Near the bow of a small ROV, a cross-piece centred at x = 182 ties two side plates to the belly plate and steadies the nose of the pressure hull. The hull there is a 110 mm cylinder with its axis at z = 111. The side plates' inner faces are at y = ±75, with M4 screws at z = 86 and 133; the belly's top is at z = 41, with M4 screws at y = ±19.5. Two dome guards bolt on with M3 screws at y = ±52, z = 75 and 147, under 15 mm washers on both faces, and a bump can send 300 N aft through them. Lamps tilt below z = 46 outboard of y = 44, and foam begins at z = 179. It enters between the side plates from the bow, and works in sea water. We need 200 a year.

This is a flat plate with a large hole, so it is milled from HDPE sheet, which doesn't corrode and is almost weightless in water.

Thickness follows from the edge screws. Their inserts need 5 mm holes, and a 10 mm plate leaves 2.5 mm on each side. Only at the mouths of the side holes does the aft chamfer cut that to 1 mm; the full wall begins 1.5 mm in, and holds 6.5 mm of each 8 mm insert. The holes are 10 mm deep. Those in the foot still have 7 mm of plastic between their ends and the bore.

The bore is 110.6 mm, so the hull slides through with 0.3 mm all round. The foot reaches the belly only between y = ±38, and the plate steps up to z = 46 outboard to leave the lamps their room. The top slopes in to a crown at z = 178.

The guards' holes keep 6 mm of wall to the bore. A bump of 300 N on one guard alone, shared by its two washers of about 168 mm² each, is 0.9 MPa. The aft side edges have 1.5 mm chamfers, which lead the plate in between the side plates.

The part in build123d (millimetres):

```python
"""Bow bulkhead. Its X and Y are the vehicle's Y and Z; its Z runs forward from the plate's middle plane, which stands at the vehicle's x = 182."""

from math import acos, sin, tan
from build123d import *

SIDES = (1, -1)
CORNERS = [(1, 1), (1, -1), (-1, 1), (-1, -1)]  # (port or starboard, above or below the hull's axis)
DOWN = (Align.CENTER, Align.CENTER, Align.MAX)
CLEAR = {2: 2.4, 2.5: 2.9, 3: 3.4, 4: 4.5, 8: 8.5}
PLATE_T = 8
SIDE_Y = 75  # inner face of the side plates
BELLY_Z = 33
BELLY_TOP = BELLY_Z + PLATE_T
HULL_Z = 111
CROSS_T = 10  # this plate's thickness
STERN_T = 20  # the stern bulkhead is another part; its values shape nothing here
STERN_X = (-189.5, -189.5 + STERN_T)  # its aft and forward face
BULKHEAD_X = 182
INSERT = {3: (4, 6), 4: (5, 8)}  # every screw of the frame goes into a heat-set insert in a plate's edge: diameter and length, by thread
INSERT_ROOM = 2  # under an insert, for the melt and the screw's tip
BELLY_SCREW_Y = 19.5
BOW_SCREW_Z = (86, 133)
STERN_TENONS = [(82, 100), (131, 152)]
STERN_SCREW_Z = (STERN_TENONS[0][1] + STERN_TENONS[1][0]) / 2
BOW_OUTLINE = [(38, BELLY_TOP, 2), (44, 46, 4), (SIDE_Y, 46, 2), (SIDE_Y, 146, 2), (58, 158, 10), (28, 178, 20)]  # leaves the lamps room to tilt
BOW_BORE = 110.6
BOW_LEAD = 1.5  # chamfer on the aft edges, which enter between the side plates
DOME_GUARD_Y = 52
DOME_GUARD_BAR = 6
GUARD_WASHER = (3.2, 15, 0, 2.5)  # on both faces of the bulkhead, to spread a side load
DOME_GUARD = [(BULKHEAD_X + CROSS_T / 2 + GUARD_WASHER[3], 39), (224, 39), (272, 31)]  # outer edge: x, and height above the hull's axis


def corners_rounded(points, closed=True):
    """For each corner (x, y[, z], radius): where its rounding begins, its middle, and where it ends."""
    spots = [Vector(*p[:-1]) for p in points]
    out = []
    for k, p in enumerate(spots):
        radius = points[k][-1]
        if not radius or not closed and k in (0, len(spots) - 1):
            out.append((p, None, p))
            continue
        a, b = (spots[k - 1] - p).normalized(), (spots[(k + 1) % len(spots)] - p).normalized()
        half = acos(max(-1, min(1, a.dot(b)))) / 2
        out.append((p + a * (radius / tan(half)), p + (a + b).normalized() * (radius / sin(half) - radius), p + b * (radius / tan(half))))
    return out


def winding(points):
    """1 if the corners run anticlockwise, else -1."""
    return 1 if sum(a[0] * b[1] - b[0] * a[1] for a, b in zip(points, points[1:] + points[:1])) > 0 else -1


def outline(points):
    """A sketch from corners (x, y) or (x, y, radius)."""
    parts = corners_rounded([(*p, 0)[:3] for p in points[::winding(points)]])
    edges = []
    for (start, middle, end), following in zip(parts, parts[1:] + parts[:1]):
        if middle is not None:
            edges.append(Edge.make_three_point_arc(start, middle, end))
        if (following[0] - end).length > 1e-6:
            edges.append(Edge.make_line(end, following[0]))
    return Face(Wire(edges))


def both_x(half):
    return half + [(-p[0], *p[1:]) for p in reversed(half)]


def facing(at, outward):
    """The place of a screw or hole whose head looks along outward."""
    return Plane(origin=at, z_dir=outward).location


def bore(d, depth):
    Cylinder(d / 2, depth, align=DOWN, mode=Mode.SUBTRACT)


def insert_hole(d):
    """Diameter and depth of the hole for a frame insert of thread d."""
    return INSERT[d][0], INSERT[d][1] + INSERT_ROOM


BOW_EDGE_HOLES, STERN_EDGE_HOLES = ([((sy * SIDE_Y, z, off), (sy, 0, 0)) for sy in SIDES for z in levels] + [((sy * BELLY_SCREW_Y, BELLY_TOP, off), (0, -1, 0)) for sy in SIDES]
                                    for levels, off in ((BOW_SCREW_Z, 0), ([STERN_SCREW_Z], -BULKHEAD_X - STERN_X[0])))
DOME_GUARD_H = DOME_GUARD[0][1] - DOME_GUARD_BAR / 2
DOME_GUARD_HOLES = [(sy * DOME_GUARD_Y, HULL_Z + sz * DOME_GUARD_H) for sy, sz in CORNERS]

with BuildPart() as plate:
    extrude(outline(both_x(BOW_OUTLINE)), amount=CROSS_T / 2, both=True)
    for sy in SIDES:
        lead = [(sy * (SIDE_Y - BOW_LEAD), -CROSS_T / 2), (sy * SIDE_Y, -CROSS_T / 2), (sy * SIDE_Y, BOW_LEAD - CROSS_T / 2)]
        extrude(Plane.XZ * outline(lead), amount=-2 * HULL_Z, mode=Mode.SUBTRACT)
    with Locations((0, HULL_Z)):
        Hole(BOW_BORE / 2)
    with Locations(*DOME_GUARD_HOLES):
        Hole(CLEAR[3] / 2)
    with Locations(*[facing(*hole) for hole in BOW_EDGE_HOLES]):
        bore(*insert_hole(4))

result = plate.part
```
